Behind a brake disc, this piece backs up the fixed pad and also holds the pivot of the arm's end stop. The datum is the pad's axis, with x outward from the hub.

- The pad is 26 mm across, on an M12 stud that is screwed toward the disc as the lining wears and then locked with a nut.
- A hub flange ends at x = −14.5.
- Two side bars stand 58 mm apart, each held by two M8 × 30 screws at x = 15 and 35. The bars are 15.9 mm thick.
- The stop lever turns on an alloy-steel pin at x = 85. The pin's 14 mm shank is pressed into this piece, and a 30 mm washer lies under the lever.

The brake pushes the pad away with 1,760 N. A knock at the end stop pushes the pin sideways with about 7 kN, 12.5 mm above this piece. It must come off for new linings. With two per machine, the need is 100 a year.

Everything here hangs on one flat piece, so it is a plate of 15.9 mm S355, laser-cut and zinc-plated. The thickness gives the pad's M12 thread 1.3 diameters of length and the pin's shank a long seat against tipping.

Between the bars the plate is 58 mm wide and fits them face to face. Its inner end stops at x = −13.5, 1 mm short of the hub's flange, and just covers the pad. The outer end is at x = 100, so the lever's washer lies fully on the plate. There the plate tapers to 28 mm, but still has 12 mm of steel between the pin and each slanting side.

The pin's hole is reamed to 13.97 mm for the press fit. In each edge two M8 holes are tapped 18 mm deep, at half thickness. The screws reach 14 mm into them. Undoing these four screws frees the anvil with its pad and lever.

The model, in CadQuery:

```python
"""Brake anvil."""

import cadquery as cq

PLATE_16 = 15.88
LINING_D = 26
ANVIL_T = PLATE_16
BAR_TO = 70
BAR_NOSE = 6
ANVIL_W, ANVIL_NOSE, ANVIL_TAIL, ANVIL_SCREWS, TAP_DEEP = 58, 13.5, 100, (15, 35), 18
PAD_THREAD = 12
LEVER_PIVOT = 85
LEVER_HUB = 28
STOP_PIN_SHANK = 14
STOP_PIN_TIGHT = 0.03

half = ANVIL_W / 2
anvil = (
    cq.Workplane("XY")
    .polyline([(-ANVIL_NOSE, -LINING_D / 2), (BAR_NOSE, -half), (BAR_TO, -half), (ANVIL_TAIL, -LEVER_HUB / 2),
               (ANVIL_TAIL, LEVER_HUB / 2), (BAR_TO, half), (BAR_NOSE, half), (-ANVIL_NOSE, LINING_D / 2)])
    .close()
    .moveTo(LEVER_PIVOT, 0)
    .circle((STOP_PIN_SHANK - STOP_PIN_TIGHT) / 2)
    .moveTo(0, 0)
    .circle(PAD_THREAD / 2)  # M12 for the pad
    .extrude(ANVIL_T)
)
for side in (-1, 1):
    screws = (
        cq.Workplane("XZ", origin=(0, side * half, ANVIL_T / 2))
        .pushPoints([(x, 0) for x in ANVIL_SCREWS])
        .circle(8 / 2)  # M8
        .extrude(side * TAP_DEEP)
    )
    anvil = anvil.cut(screws)

result = anvil
```
